Closes the rear of a tunnel robot and carries its rear sensors; it comes off for battery changes. Datum, in mm: the joint with the body (y 0, aft positive), the centre line, and the roof (z 0).

- Body section, half: (148, 0), (156, −4), (165, −81), (143, −167), (132, −179). Its covers are 3 thick. The joint must resist splashes.
- Facing aft at z −47: stop button, hole 22, x 0, 47 deep from the outer face; ultrasonic sensor M18, x 42; speaker 50, x 92; microphone 10, x 126; gas module 78 × 44, x −88, whose inlet and outlet, 29 apart, mustn't mix.
- An M10 aerial on the −x flank; an M12 climate probe in outside air.
- M4 screws: roof, x ±100, y 14, into a plate under the covers; belly, x ±60, y 7, into a sheet 7 above the belly.
- That plate, with a 1 mm rubber sheet on top, fills z −3 to −12 across x ±140, and runs aft under the joint to y 25.
- Plugs inside reach y 9.
- Ends by y 85. 40 a year.

Seven devices, sealed air paths and a splash-proof joint in one cover call for many small features. Sintered PA12 forms them all in one piece, without tools, and is then painted. The wall is 3 mm.

The cap ends at y 70. The stop button's contacts then end at y 23, which leaves 14 mm to the plugs.

A lip reaches 10 mm under the body's covers, 1 mm inside their inner face, and carries a foam tape in that gap. It runs round the flanks and the belly, from one edge of the roof's plate to the other. Across the plate there is no lip: covers and cap lie on its rubber sheet, which closes the joint from below.

The gas module stands off the rear wall on pillars. A raised frame with two openings meets its face through a gasket, so inlet and outlet each have their own chamber. Each chamber breathes through five slots 3 mm high.

The climate probe sits low on the sloping rear face, out in the tunnel's air. Pillars over the two belly screws bridge the 7 mm to the sheet, so tightening doesn't bend the wall.

The model, in CadQuery:

```python
"""Tail cap. The joint with the body lies at y = 400 and the roof at z = -41; aft is +y."""

import math
import cadquery as cq

Z = cq.Vector(0, 0, 1)
CLEAR = {2.5: 2.9, 3: 3.4, 4: 4.5, 5: 5.5, 6: 6.6, 8: 9}
PILOT = 2.3  # for tapping screws 2.9


def both(size, about=0):
    return (about - size, about + size)


def mirrored(half):
    """An outline from its half on +x."""
    return [*half, *[(-c[0], *c[1:]) for c in half[::-1] if c[0]]]


WALL = 3
TAIL_START = 400
TAIL_Y = 470
SEAM_GAP = 0.3
SECTION = [(148, -41), (156, -45), (165, -122), (143, -208), (132, -220)]  # top, shoulder, belt, chine, keel
SHELL_R = 6
TAIL_RINGS = [mirrored([(x, TAIL_START + SEAM_GAP, z), (x, corner, z), (x - 28, end, z)])
              for (x, z), corner, end in zip(SECTION, (446, 452, 450, 420, 412), (464, TAIL_Y, TAIL_Y, 444, 434))]
LIP_L = 10
LIP_DEEP = (WALL + 1, WALL + 3.5)
LIP_END_X = 140.5
TAIL_Z = -88
STOP_X, PROBE_X, SPEAKER_X, MIC_X, GAS_X = 0, 42, 92, 126, -88
FLANK_LEAN = math.atan2(SECTION[2][0] - SECTION[1][0], SECTION[1][1] - SECTION[2][1])
CHIN_LEAN = math.atan2(TAIL_Y - TAIL_RINGS[3][2][1], SECTION[2][1] - SECTION[3][1])
AERIAL_AT = cq.Vector(-SECTION[2][0] + (TAIL_Z - SECTION[2][1]) * math.tan(FLANK_LEAN), 430, TAIL_Z)
AERIAL_WAY = cq.Vector(-math.cos(FLANK_LEAN), 0, math.sin(FLANK_LEAN))
CLIMATE_DROP = 45
CLIMATE_D = 12
CLIMATE_AT = cq.Vector(GAS_X, TAIL_Y - CLIMATE_DROP * math.tan(CHIN_LEAN), SECTION[2][1] - CLIMATE_DROP)
CLIMATE_WAY = cq.Vector(0, math.cos(CHIN_LEAN), -math.sin(CHIN_LEAN))
GAS_STANDOFF, GAS_RIM, GAS_PORT_X, GAS_PORT = 8, (62, 42), both(14.5), (25, 32)
GAS_PORTS = [(GAS_X + x, 0) for x in GAS_PORT_X]
GAS_SCREWS = [(x, 0) for x in both(35, GAS_X)]
PLATE_Z = -53
TAIL_TOP_SCREWS = [(x, 414) for x in both(100)]
TRAY_T = 3
FLOOR_Z = -210
UNDER_Z = FLOOR_Z - TRAY_T
TAIL_LOW_SCREWS = [(x, 407) for x in both(60)]
FOAM_SQUEEZED = 2


def inset(corners, by):
    """A clockwise outline moved inward."""
    moved = []
    for k in range(len(corners)):
        before, at, after = (cq.Vector(*corners[n % len(corners)]) for n in (k - 1, k, k + 1))
        u, v = (at - before).cross(Z).normalized(), (after - at).cross(Z).normalized()
        at = at + (u + v) * (by / (1 + u.dot(v)))
        moved.append((at.x, at.y))
    return moved


def rod(at, way, d, length):
    return cq.Workplane(cq.Plane(origin=at, normal=way)).circle(d / 2).extrude(length)


def inward(rings, wall):
    """Rings of a faceted skin, from the top down and anticlockwise, a wall further in."""
    moved = []
    for i, ring in enumerate(rings):
        moved.append([])
        for j, at in enumerate(ring):
            along = [cq.Vector(b) - cq.Vector(a) for a, b in zip(ring, ring[1:])][max(j - 1, 0):j + 1]
            down = [cq.Vector(b[j]) - cq.Vector(a[j]) for a, b in zip(rings, rings[1:])][max(i - 1, 0):i + 1]
            normals = [a.cross(b).normalized() for a in along for b in down]
            cap = {0: 1, len(rings) - 1: -1}.get(i)
            shift = Z * (-wall * (cap or 0))
            for n in normals * 40:
                free = n if cap is None else cq.Vector(n.x, n.y, 0)
                shift = shift + free * (max(wall - shift.dot(n), 0) / free.dot(n) / 4)
            moved[-1].append((cq.Vector(at) + shift).toTuple())
    return moved


def facets(rings):
    wires = [cq.Wire.makePolygon([cq.Vector(at) for at in ring], close=True) for ring in rings]
    return cq.Workplane(obj=cq.Solid.makeLoft(wires, True))


def shell_section(wall, start, end):
    """The body's section, a wall further in, from start forward to end."""
    return (
        cq.Workplane("XZ", origin=(0, start, 0))
        .polyline(inset(mirrored(SECTION), wall)).close()
        .extrude(start - end)
        .edges("|Y").filter(lambda e: abs(e.Center().z - SECTION[2][1]) > 5)  # the belt stays sharp
        .fillet(max(SHELL_R - wall, 0.5))
    )


def band(deep, start, end):
    """The body's section between two depths, open across the plate under the roof."""
    opening = (
        cq.Workplane(origin=(0, end, PLATE_Z - 10))
        .box(2 * LIP_END_X, start - end, 10 - PLATE_Z, centered=(True, False, False))
    )
    return shell_section(deep[0], start, end).cut(shell_section(deep[1], start, end)).cut(opening)


def lip(start, end):
    """Reaches under the shells, from a root in the cap's wall."""
    root = band((WALL - 1, LIP_DEEP[1]), start, start + (end - start) * 0.4)
    return band(LIP_DEEP, start, end).union(root)


inner_y = TAIL_Y - WALL
aft = cq.Workplane("XZ", origin=(0, inner_y, TAIL_Z))
root = aft.workplane(offset=-1)
keel = cq.Workplane(origin=(0, 0, SECTION[4][1]))
hollow = [[(ring[0][0], TAIL_START - 5, ring[0][2]), *ring[1:-1], (ring[-1][0], TAIL_START - 5, ring[-1][2])]
          for ring in inward(TAIL_RINGS, WALL)]

tail = facets(TAIL_RINGS).cut(facets(hollow)).union(lip(TAIL_START + LIP_L, TAIL_START - LIP_L))
tail = tail.union(
    keel.workplane(offset=1).pushPoints(TAIL_LOW_SCREWS).circle(5).extrude(UNDER_Z - SECTION[4][1] - 1)
)

# gas sensor: standoffs, and a rim around its two ports
tail = tail.union(root.pushPoints(GAS_SCREWS).circle(3.5).extrude(GAS_STANDOFF + 1))
tail = tail.union(
    root.moveTo(GAS_X, 0).rect(GAS_RIM[0] + 2, GAS_RIM[1])
    .extrude(GAS_STANDOFF - FOAM_SQUEEZED + 1)
    .edges("|Y").fillet(3)
)
tail = tail.cut(
    aft.pushPoints(GAS_PORTS).rect(*GAS_PORT)
    .extrude(GAS_STANDOFF - FOAM_SQUEEZED)
    .edges("|Y").fillet(2)
)

# speaker and microphone seats
tail = tail.union(root.moveTo(SPEAKER_X, 0).circle(55 / 2).extrude(4))
tail = tail.union(root.moveTo(MIC_X, 0).circle(14 / 2).extrude(5))
tail = tail.cut(aft.moveTo(SPEAKER_X, 0).circle(50.4 / 2).extrude(4))
tail = tail.cut(aft.moveTo(MIC_X, 0).circle(10 / 2).extrude(5))
tail = tail.cut(aft.pushPoints(GAS_SCREWS).circle(PILOT / 2).extrude(9))

for x, d in ((STOP_X, 22.3), (PROBE_X, 18.3), (MIC_X, 2.5)):
    tail = tail.cut(aft.workplane(offset=-WALL).moveTo(x, 0).circle(d / 2).extrude(WALL))
    tail = tail.cut(aft.moveTo(x, 0).circle(1.6 * d / 2).extrude(1))
for at, way, d in ((AERIAL_AT, AERIAL_WAY, 10.3), (CLIMATE_AT, CLIMATE_WAY, CLIMATE_D + 0.3)):
    tail = tail.cut(rod(at + way, way * -1, d, WALL + 1))
    tail = tail.cut(rod(at - way * WALL, way * -1, 1.8 * d, 1))

# grilles
for x, length in (*[(GAS_X + x, GAS_PORT[0] - 3) for x in GAS_PORT_X], (SPEAKER_X, 32)):
    tail = tail.cut(
        aft.workplane(offset=-WALL).center(x, 0).rarray(1, 6, 1, 5).slot2D(length, 3).extrude(WALL + 1)
    )

tail = tail.cut(
    cq.Workplane(origin=(0, 0, SECTION[0][1])).pushPoints(TAIL_TOP_SCREWS).circle(CLEAR[4] / 2).extrude(-WALL)
)
tail = tail.cut(keel.pushPoints(TAIL_LOW_SCREWS).circle(CLEAR[4] / 2).extrude(8))

result = tail
```
